Design the sliding jaw of a three-jaw gripper; 3,000 a year, any jaw in any place. Heights are in mm from the floor of its slot, radii from the gripper's axis.

**Guide:** an aluminium T-slot, 12.3 wide and 5 high, with a neck 6 wide up to 9. The rim is at radius 24.25. A cover up to 9.4 is notched 6.6 wide from radius 6.4 outward.

**Drive:** a T-rib 2.6 thick and 5.5 wide on a 2.9 stem, leaning 30° from the axis with its lower end outward. There is 2.6 of room behind it. With the jaw open, its outer face passes radius 10.68 at height 4.97. It drops 5.2 to pull the jaw 3 inward, and then reaches only 2.8 high. It pulls with up to 308 N axially and pushes with up to 344 N.

**Finger:** two M3 screws 8 apart radially, a 2 mm key between. It loads the jaw with up to 430 N radially at height 29.

Greased, dry, 150 cycles a minute. The other two jaws sit at 120°.

The jaw slides on its foot and neck and is driven through a hook, so all three need hard, true faces. I mill it from 16MnCr5, case-harden it with the finger threads masked, grind what slides, and tumble it so no sharp edge cuts the aluminium.

Foot and neck are 4.94 and 5.94 mm, 0.06 under their slots. The foot is 12 mm wide and runs 3 mm further inward than the 14 mm neck, which lengthens the guide and makes room for the hook.

The hook is an inclined T-slot, 2.64 mm for the 2.6 mm rib. Its lips are 2 mm thick with a 3.2 mm mouth. When closed they bear on 2.3 × 3.2 mm: 308 / sin 30° = 616 N gives 84 MPa.

The jaw is 12 mm high, so fingers clear the cover by 2.6 mm. Bevels at the ends of the foot ride up on the grease, and shallow pockets store it.

CAD program (FreeCAD, mm):

```python
"""Jaw, x outward from the neck's inner face, which is at radius 9.8 with the jaw open, and z up from the sole."""

import FreeCAD as App
import Part
from FreeCAD import Vector
from math import radians, tan

M3 = (3, 0.5, 2.5)
DRILL_POINT = 140
MOUTH = 0.15  # chamfer of tapped and reamed holes
LEAD = 0.3
SEAL_LEAD = 30  # angle of the foot's bevels and of the mouth's flare
RAMP = 30  # lean of the wedge's ramps from the axis
SLOT_H = 5
NECK_SLOT_W = 6
GUIDE_PLAY = 0.06  # the hard coat of the aluminium slots takes up 0.025 of it
JAW_L = 14
JAW_H = 12
NECK_W, FOOT_W, FOOT_T = NECK_SLOT_W - GUIDE_PLAY, 12, SLOT_H - GUIDE_PLAY
JAW_EDGE = 0.15
KEY_W, KEY_H = 2, 2  # H9 slot for the finger's key
FINGER_PITCH = 8
FINGER_XS = ((JAW_L - FINGER_PITCH) / 2, (JAW_L + FINGER_PITCH) / 2)
FINGER_THREAD, FINGER_DRILL = 5, 6.5
HOOK_L, LIP_T = 3, 2  # the foot runs on inward and holds an inclined T-slot, whose lips hook behind the wedge's rib
T_SLOT_W, T_MOUTH_W, FLARE_AT = 6.5, 3.2, 0.6  # the mouth flares at its upper end
SHOULDER_X = 0.9  # where the slot's floor, which the wedge pushes on, passes the top of the foot
HOOK_PLAY = 0.04  # slot H7 and rib h6, each ground to size on both faces: any jaw fits any arm
GREASE_D, GREASE_H, GREASE_XS, GREASE_Y = 3, 0.3, (3, 10), 5  # grease pockets in ledges and sole
RIB_T = 2.6
HOOK_GAP = RIB_T + HOOK_PLAY


def cone(step):
    """Length of a lead-in over a step."""
    return step / tan(radians(SEAL_LEAD))


def polygon(points):
    """A face with the given corners."""
    return Part.Face(Part.makePolygon(points + points[:1]))


def rounded_box(length, width, height, corner):
    """A box with its upright edges rounded to LEAD."""
    box = Part.makeBox(length, width, height, corner)
    return box.makeFillet(LEAD, [e for e in box.Edges if e.BoundBox.ZLength > height / 2])


def blind_hole(d, depth, drill_d, drill_depth):
    """A blind hole down from z = 0: drilled, then tapped or reamed to d, and chamfered."""
    point = drill_d / 2 / tan(radians(DRILL_POINT / 2))
    profile = polygon([
        Vector(0, 0, 0),
        Vector(d / 2 + MOUTH, 0, 0),
        Vector(d / 2, 0, -MOUTH),
        Vector(d / 2, 0, -depth),
        Vector(drill_d / 2, 0, -depth),
        Vector(drill_d / 2, 0, -drill_depth),
        Vector(0, 0, -drill_depth - point),
    ])
    return profile.revolve(Vector(0, 0, 0), Vector(0, 0, 1), 360)


def tapped_hole(thread, depth, drill_depth):
    return blind_hole(thread[0], depth, thread[2], drill_depth)


shoulder = App.Placement(Vector(SHOULDER_X, 0, FOOT_T), App.Rotation(Vector(0, 1, 0), -90 - RAMP)).toMatrix()
mouth, run_out = T_MOUTH_W / 2, cone(LEAD)

jaw = rounded_box(HOOK_L + JAW_L, FOOT_W, FOOT_T, Vector(-HOOK_L, -FOOT_W / 2, 0))

# Sole and ledges end in bevels, which lead the foot into its slot and ride on the grease
for bevel in (
    [(-HOOK_L, FOOT_T), (-HOOK_L, FOOT_T - LEAD), (run_out - HOOK_L, FOOT_T)],
    [(JAW_L, FOOT_T), (JAW_L - run_out, FOOT_T), (JAW_L, FOOT_T - LEAD)],
    [(JAW_L, 0), (JAW_L, LEAD), (JAW_L - run_out, 0)],
):
    face = polygon([Vector(x, -FOOT_W, z) for x, z in bevel])
    jaw = jaw.cut(face.extrude(Vector(0, 2 * FOOT_W, 0)))

# Neck
neck = rounded_box(JAW_L, NECK_W, JAW_H - FOOT_T / 2, Vector(0, -NECK_W / 2, FOOT_T / 2))
neck = neck.makeChamfer(JAW_EDGE, [e for e in neck.Edges if e.CenterOfMass.z > JAW_H - 0.01])
jaw = jaw.fuse(neck).removeSplitter()

# Hook: a T-slot for the wedge's rib, its flared mouth, and the lips' back
t_slot = Part.makeBox(2 * JAW_H, T_SLOT_W, HOOK_GAP, Vector(-JAW_H, -T_SLOT_W / 2, 0))
jaw = jaw.cut(t_slot.transformed(shoulder))
flare_end = FLARE_AT + cone(mouth)
t_mouth = polygon([
    Vector(-JAW_H, -mouth, HOOK_GAP),
    Vector(FLARE_AT, -mouth, HOOK_GAP),
    Vector(flare_end, -2 * mouth, HOOK_GAP),
    Vector(flare_end, 2 * mouth, HOOK_GAP),
    Vector(FLARE_AT, mouth, HOOK_GAP),
    Vector(-JAW_H, mouth, HOOK_GAP),
]).extrude(Vector(0, 0, JAW_H))
jaw = jaw.cut(t_mouth.transformed(shoulder))
back = Part.makeBox(2 * JAW_H, 2 * FOOT_W, JAW_H, Vector(-JAW_H, -FOOT_W, HOOK_GAP + LIP_T))
jaw = jaw.cut(back.transformed(shoulder))

# Grease pockets
for x in GREASE_XS:
    for y in (-GREASE_Y, GREASE_Y):
        jaw = jaw.cut(Part.makeCylinder(GREASE_D / 2, GREASE_H, Vector(x, y, FOOT_T - GREASE_H)))
x, r = GREASE_XS[-1], GREASE_D / 2
y = GREASE_Y - r
slot = Part.Wire([
    Part.LineSegment(Vector(x + r, -y, 0), Vector(x + r, y, 0)).toShape(),
    Part.Arc(Vector(x + r, y, 0), Vector(x, GREASE_Y, 0), Vector(x - r, y, 0)).toShape(),
    Part.LineSegment(Vector(x - r, y, 0), Vector(x - r, -y, 0)).toShape(),
    Part.Arc(Vector(x - r, -y, 0), Vector(x, -GREASE_Y, 0), Vector(x + r, -y, 0)).toShape(),
])
jaw = jaw.cut(Part.Face(slot).extrude(Vector(0, 0, GREASE_H)))

# Finger face
jaw = jaw.cut(Part.makeBox(KEY_W, FOOT_W, KEY_H, Vector((JAW_L - KEY_W) / 2, -FOOT_W / 2, JAW_H - KEY_H)))
for x in FINGER_XS:
    jaw = jaw.cut(tapped_hole(M3, FINGER_THREAD, FINGER_DRILL).translated(Vector(x, 0, JAW_H)))

result = jaw.removeSplitter()
Part.show(result)
```
